- The tube of a small servo motor: it holds the stator, joins the two end pieces and sheds about 50 W. Datum: front face; rear face at 94 mm; x across, y up.
- End pieces: a spigot of 47.97 mm, 4.5 mm long with an O-ring, enters each end. A 2 mm dowel at (-9.8, -24.9) stands 3.5 mm into each end.
- Four M3 screws pass the full length at (±13.8, 23.4) and (±23.4, -13.8).
- Stator: 48.1 mm +0.05/-0.03, from 20.5 to 50.6 mm, put in from the rear; must stay tight to 125 °C. Its winding, 46.2 mm across, reaches forward to 12.7 mm. A 2 mm pin from below at 47 mm, pressed in with sealant, enters its notch.
- M5 bolt heads, 8.5 mm across, sit at the front face on a 63 mm circle at 45°.
- Room: 60 mm square. Coolant splash.
- 12,000 a year.

Everything here runs lengthwise, so the section is extruded in 6063-T6 and sawn. The four 3.6 mm screw channels and the corner reliefs of 5.3 mm radius, which clear the bolt heads, come out of the tool without drilling or milling.

The raw bore is 47 mm. Boring 48 mm for 73.5 mm from the rear leaves a step at 20.5 mm that stops the stator, while the winding passes through the smaller bore. A 5 mm socket at the front takes the other spigot.

The seat is 48 JS7, which makes the fit 0.057 to 0.163 mm tight. At 125 °C aluminium outgrows steel by 0.055 mm here, which leaves the loosest pair only 0.002 mm tight; the pin then keeps the stator from turning. For assembly, 200 °C opens the bore by 0.20 mm.

The wall is 3.5 mm at the flats, 2.2 mm at the reliefs and 1.4 mm between the bore and the screw channels. The tightest fit loads the wall at the reliefs past yield: 0.163 mm on 48 mm is a strain of 0.34%, and although the stator takes up part of it, the thin wall there would carry over 200 MPa, where 6063-T6 is sure of only 170 MPa. The wall stretches there for good; that it stays whole and still grips at 125 °C needs proving on a tightest pair before the fit is released. Dowel holes are 2.3 mm, so the spigots do the centring.

CAD program (CadQuery, mm):

```python
"""Housing, with its front face at z = 0 and z toward the rear.
A size named ..._AT counts from the motor's mounting face, which lies FLANGE_T further forward."""

import cadquery as cq

FRAME = 55
LAND = 17  # half the width of each side, between the corner reliefs
RELIEF_R = 5.3  # room for the heads of the mounting bolts
FLUTE_Y, FLUTE_R, FLUTE_DEPTH = 8.1, 5.1, 1.8  # two flutes in the left and right sides; top and underside are flat
EDGE_R = 0.5
LEAD_IN = 0.5
BORE = 48
SOCKET_L = 5
TIE_OUT = 23.4
TIE_ALONG = 13.8
TIE_CHANNEL = 3.6
TIE_HOLES = [(TIE_ALONG, TIE_OUT), (-TIE_ALONG, TIE_OUT), (-TIE_OUT, -TIE_ALONG), (TIE_OUT, -TIE_ALONG)]
DOWEL_HOLE, DOWEL_D, DOWEL_CLEAR = (-9.8, -24.9), 2, 2.3
DOWEL_ROOM = 4
FLANGE_T = 9
HOUSING_L, HOUSING_RAW_BORE = 94, 47
STACK_AT = 29.5
CLOCK_PIN_AT = 56
PLATE_AT = FLANGE_T + HOUSING_L


def turned(points):
    """A solid of revolution about z, from a closed outline of (radius, z) points."""
    return cq.Workplane("XZ").polyline(points).close().revolve(360, (0, 0), (0, 1))


def drilled(place, d, depth, start=0, way=1):
    """A blind hole with the drill's point, along z, as a solid to subtract."""
    hole = turned([(0, start), (d / 2, start), (d / 2, start + way * depth), (0, start + way * (depth + 0.3 * d))])
    return hole.translate((*place, 0))


def reach(edge):
    """How far out an edge along z lies, measured square to the sides."""
    return max(abs(edge.Center().x), abs(edge.Center().y))


def body():
    """The fluted square with relieved corners."""
    return (
        cq.Workplane("XY")
        .rect(FRAME, FRAME)
        .extrude(HOUSING_L)
        .rarray(2 * LAND + FRAME, 2 * LAND + FRAME, 2, 2)
        .rect(FRAME, FRAME)
        .cutBlind(HOUSING_L)
        .edges("|Z")
        .filter(lambda e: reach(e) < LAND + 0.01)
        .fillet(RELIEF_R)
        .rarray(FRAME + 2 * (FLUTE_R - FLUTE_DEPTH), 2 * FLUTE_Y, 2, 2, center=True)
        .circle(FLUTE_R)
        .cutBlind(HOUSING_L)
        .edges("|Z")
        .filter(lambda e: reach(e) > FRAME / 2 - 0.01)
        .fillet(EDGE_R)
    )


def housing_bores():
    """Mouth, depth and direction of the flange's socket, and of the stator's seat, which also takes the rear plate."""
    return [(0, SOCKET_L, 1), (HOUSING_L, PLATE_AT - STACK_AT, -1)]


# the extruded section, with four channels for the tie screws
raw_bore = cq.Workplane("XY").circle(HOUSING_RAW_BORE / 2).extrude(HOUSING_L)
channels = cq.Workplane("XY").pushPoints(TIE_HOLES).circle(TIE_CHANNEL / 2).extrude(HOUSING_L)
housing = body().cut(raw_bore).cut(channels)

# the bores, and the holes for the dowels and the stator's pin
r = BORE / 2
for mouth, depth, way in housing_bores():
    steps = [(0, 0), (r + LEAD_IN, 0), (r, 2 * LEAD_IN), (r, depth), (0, depth)]
    housing = housing.cut(turned([(x, mouth + way * z) for x, z in steps]))
    housing = housing.cut(drilled(DOWEL_HOLE, DOWEL_CLEAR, DOWEL_ROOM, mouth, way))
pin_hole = cq.Workplane("XZ", origin=(0, 0, CLOCK_PIN_AT - FLANGE_T)).circle(DOWEL_D / 2).extrude(FRAME)

result = housing.cut(pin_hole)
```
